The base of a hand tile cutter carries the tile, the fence and two posts that hold a rail above it. Positions are from its rear end and its centre line.

- Tiles break over a straight, narrow line along the middle, 0.5 to 1.5 mm above the 6 mm rubber pads beside it.
- Posts: M8 bolts at 18 and 988 mm, 19 mm either side. Their threads are in steel bars, 85 x 35 x 8 mm, that lie inside the base.
- Fence: M6 screws at 927 mm, 30 mm either side, into the front bars; two pegs, 7.95 mm along the base and 6.95 mm across, at 927 mm, 70 mm either side.
- Arm seats: two M5 screws, 22 mm apart, at 620 mm on one side and 443 mm on the other, into nuts 40 x 16 x 6 mm.
- The rear cap's tabs, 9.6 mm high, catch in the sides.
- Load: 1,400 N down on the breaking line, while the posts pull up with 1,150 N.
- Mass: under 4 kg. Wet, gritty sites.
- 20,000 a year.

Every feature but the holes runs the full length, so I extrude the base in 6063-T6, saw it to 1,000 mm and anodise it against the wet. The section is 180 x 24 mm with walls mostly 2.5 mm thick. Its 1,257 mm² weigh 3.4 kg.

The breaking ridge is part of the section, so it needs no fitting. It is 4 mm wide with rounded corners and stands 6.8 mm above the deck, 0.8 mm over the pads. A web directly below takes its load. Bending between the posts gives about 55 MPa at the crest, far below yield.

Ledges in the two middle chambers hold the steel bars up under the deck, with 0.3 mm to slide. A T-slot in each side takes the seat nuts anywhere along the base. Its 10 mm opening also takes the cap's tabs.

The holes go through the deck only and are drilled in a jig, because the two peg holes square the fence.

CAD program (CadQuery, mm):

```python
"""Base. Its rear end is at x = 3 and its underside at z = 3, so each x is 3 more than the distance from the rear end."""

import cadquery as cq

WALL = 2.5
SIDES = (-1, 1)
LENGTH = 1012
BASE_X, BASE_L, BASE_W, BASE_Z, DECK = 3, 1000, 180, 3, 27
WEB_Y, MID_WEB, RIDGE_W, RIDGE_TOP = 37, 2, 4, 33.8  # the breaking ridge is extruded with the base
GROOVE_Z, GROOVE_H = 15, 10
FENCE_SCREW = (930, 30)
FENCE_HOLE = 6.6
PEG_AT, PEG_HOLE = (FENCE_SCREW[0], 70), 8  # two pegs in jig-drilled holes hold the fence square
SLOT_NUT = (40, 16, 6)
POST_BOLT = (21, 19)
POST_HOLE_D = 9


def pair(x, y):
    return [(x, side * y) for side in SIDES]


def bars(places, width, height):
    """Bars along the base, centred at the given y on the groove's height."""
    return (
        cq.Workplane("YZ", origin=(BASE_X, 0, GROOVE_Z))
        .pushPoints([(y, 0) for y in places])
        .rect(width, height)
        .extrude(BASE_L)
    )


def rounded_bars(places, width, height):
    return bars(places, width, height).edges("|X").fillet(0.5)


def base_profile():
    slot_w, slot_h = SLOT_NUT[2] + 1, SLOT_NUT[1] + 1
    slot_y = BASE_W / 2 - WALL - slot_w
    body = bars([0], BASE_W, DECK - BASE_Z)
    for inner, outer in ((MID_WEB / 2, WEB_Y), (WEB_Y + WALL, slot_y - WALL)):
        middle = (inner + outer) / 2
        body = body.cut(rounded_bars([-middle, middle], outer - inner, DECK - BASE_Z - 2 * WALL))
    slot_mid = slot_y + slot_w / 2
    body = body.cut(rounded_bars([-slot_mid, slot_mid], slot_w, slot_h))  # T-slots for the arm seats
    body = body.cut(bars([-BASE_W / 2, BASE_W / 2], 8, GROOVE_H))
    body = body.union(rounded_bars([0], 8, 2.4))  # ledges for the nut bars
    body = body.union(rounded_bars([0.5 - WEB_Y, WEB_Y - 0.5], 5, 2.4))
    ridge = (
        cq.Workplane("YZ", origin=(BASE_X, 0, (DECK + RIDGE_TOP) / 2))
        .rect(RIDGE_W, RIDGE_TOP - DECK)
        .extrude(BASE_L)
        .edges("|X and >Z")
        .fillet(1.5)
    )
    return body.union(ridge)


POST_HOLES = pair(*POST_BOLT) + pair(LENGTH - POST_BOLT[0], POST_BOLT[1])
DECK_HOLES = [(POST_HOLES, POST_HOLE_D), (pair(*FENCE_SCREW), FENCE_HOLE), (pair(*PEG_AT), PEG_HOLE)]

base = base_profile()
for places, d in DECK_HOLES:
    base = base.cut(
        cq.Workplane("XY", origin=(0, 0, DECK)).pushPoints(places).circle(d / 2).extrude(-WALL)
    )

result = base
```
